On our sheet brake, a pair of arms at each of eight frames carries the upper jaw and presses it down. This is the right-hand arm. Datum: x from the frame's middle, y rearward from the bend edge, z up from the sheet.

The frame is 56 mm wide. A 57 mm long bush keeps the two arms apart, and an M10 bolt through it at (y 474, z 66) is their pivot. An 8 mm link pin crosses both at (222, 54). The jaw's flange lies below z = 41, back to y = 127, with 6.6 mm holes at x = 46, y = 97 and 117.

The sheet lifts the jaw with 10.3 kN, shared by 16 arms, and the link holds each arm down. The arm swings up 7.5 degrees. A slitter that travels along the jaw reaches back to y = 90 between z = 66 and 83. Used in rain; 16,000 a year.

Each arm is a lever held at its pivot and at the link. The jaw lifts its front with 10.3 / 16 = 0.64 kN, 222 mm ahead of the link pin, which makes 0.14 kN m there. The link answers with about 0.64 x 472 / 252 = 1.2 kN.

Extruded 6061 puts the metal where this bending needs it, and 16,000 a year pay for the die. The web is 5 mm thick and 45 mm high. A bulb along its top stiffens the edge that is compressed. A flange 31 mm wide and 4.5 mm thick lies on the jaw and takes the two screws; a small lip stiffens its free edge. Bulb and flange both point away from the frame, so the inner face stays flat against the bush.

The front end is cut back at 50 degrees, since a square end at y = 81 would meet the passing slitter. The holes are drilled in a jig: 10.2 mm for the pivot bolt and 8.1 mm for the link pin.

The part in OpenSCAD (millimetres):

```openscad
// Right arm.

$fn = 96;
eps = 0.1;

M6_CLEARANCE = 6.6;
FRAME_WIDTH = 56;
ARM_FRONT = 81;
ARM_REAR = 506;
ARM_BOTTOM = 41;
ARM_TOP = 86;
ARM_MITRE = 50;
ARM_LAND = 3;
ARM_CORNER = 9;
ARM_WEB = 5;
ARM_BULB = 9;
ARM_BULB_THICK = 7;
ARM_FLANGE = 31;
ARM_FLANGE_THICK = 4.5;
ARM_LIP = 7;
ARM_LIP_THICK = 3;
ARM_GAP = FRAME_WIDTH + 1;
ARM_SCREW_X = 46;
ARM_SCREW_Y = [97, 117];
ARM_PIVOT = [474, 66];
PIVOT_HOLE = 10.2;
LOCK_PIVOT = [226, 130];
CRANK = 26;
LINK_LENGTH = 50;
LINK_LEAN = 4.5;  // the crank locks 3 degrees past dead centre
CRANK_PIN = LOCK_PIVOT - [0, CRANK];
ROD_BORE = 8.1;
LINK_PIN = CRANK_PIN - LINK_LENGTH * [sin(LINK_LEAN), cos(LINK_LEAN)];

// The arc that rounds corner p, between its neighbours a and b, to radius r.
function rounded(a, p, b, r) =
    let (
        along = (p - a) / norm(p - a),
        next = b - p,
        turn = atan2(cross(along, next), along * next),
        way = sign(turn),
        centre = p - along * r * tan(abs(turn) / 2) + way * r * [-along[1], along[0]],
        start = atan2(along[1], along[0]) - way * 90,
        steps = ceil($fn * abs(turn) / 360)
    )
    [for (i = [0:steps]) centre + r * [cos(start + turn * i / steps), sin(start + turn * i / steps)]];

// A polygon whose corners are rounded to the radius in their third number.
module outline(corners) {
    n = len(corners);
    points = [for (c = corners) [c[0], c[1]]];
    polygon([
        for (i = [0:n - 1])
            each rounded(points[(i + n - 1) % n], points[i], points[(i + 1) % n], corners[i][2])
    ]);
}

// A lipped angle with a bulb, as (x, z) from the middle of its frame.
module arm_section() {
    inner = ARM_GAP / 2;
    outer = inner + ARM_WEB;
    edge = inner + ARM_FLANGE;
    deck = ARM_BOTTOM + ARM_FLANGE_THICK;
    lip = ARM_BOTTOM + ARM_LIP;
    gutter = edge - ARM_LIP_THICK;
    bulb = outer + ARM_BULB;
    outline([
        [inner, ARM_BOTTOM, 0.5],
        [edge, ARM_BOTTOM, 3],
        [edge, lip, 1.2],
        [gutter, lip, 1.2],
        [gutter, deck, 1],
        [outer, deck, 1],
        [outer, ARM_TOP - ARM_BULB_THICK - 1, 2],
        [bulb, ARM_TOP - ARM_BULB_THICK, 2],
        [bulb, ARM_TOP, 2.5],
        [inner, ARM_TOP, 2.5]
    ]);
}

// The arm seen from its side, as (y, z).
module side() {
    mitre = (ARM_TOP - ARM_BOTTOM - ARM_LAND) * tan(ARM_MITRE);
    polygon([
        [ARM_FRONT, ARM_BOTTOM],
        [ARM_REAR, ARM_BOTTOM],
        [ARM_REAR, ARM_TOP - ARM_CORNER],
        [ARM_REAR - ARM_CORNER, ARM_TOP],
        [ARM_FRONT + mitre, ARM_TOP],
        [ARM_FRONT, ARM_BOTTOM + ARM_LAND]
    ]);
}

// A hole across the arm, at (y, z).
module cross_hole(point, diameter) {
    translate([0, point[0], point[1]])
        rotate([0, 90, 0])
            cylinder(d = diameter, h = ARM_GAP + ARM_FLANGE);
}

module arm() {
    difference() {
        intersection() {
            translate([0, ARM_REAR, 0])
                rotate([90, 0, 0])
                    linear_extrude(ARM_REAR)
                        arm_section();
            rotate([90, 0, 90])
                linear_extrude(ARM_GAP + ARM_FLANGE)
                    side();
        }
        cross_hole(ARM_PIVOT, PIVOT_HOLE);
        cross_hole(LINK_PIN, ROD_BORE);
        for (y = ARM_SCREW_Y)
            translate([ARM_SCREW_X, y, ARM_BOTTOM - eps])
                cylinder(d = M6_CLEARANCE, h = ARM_TOP - ARM_BOTTOM + 2 * eps);
    }
}

arm();
```
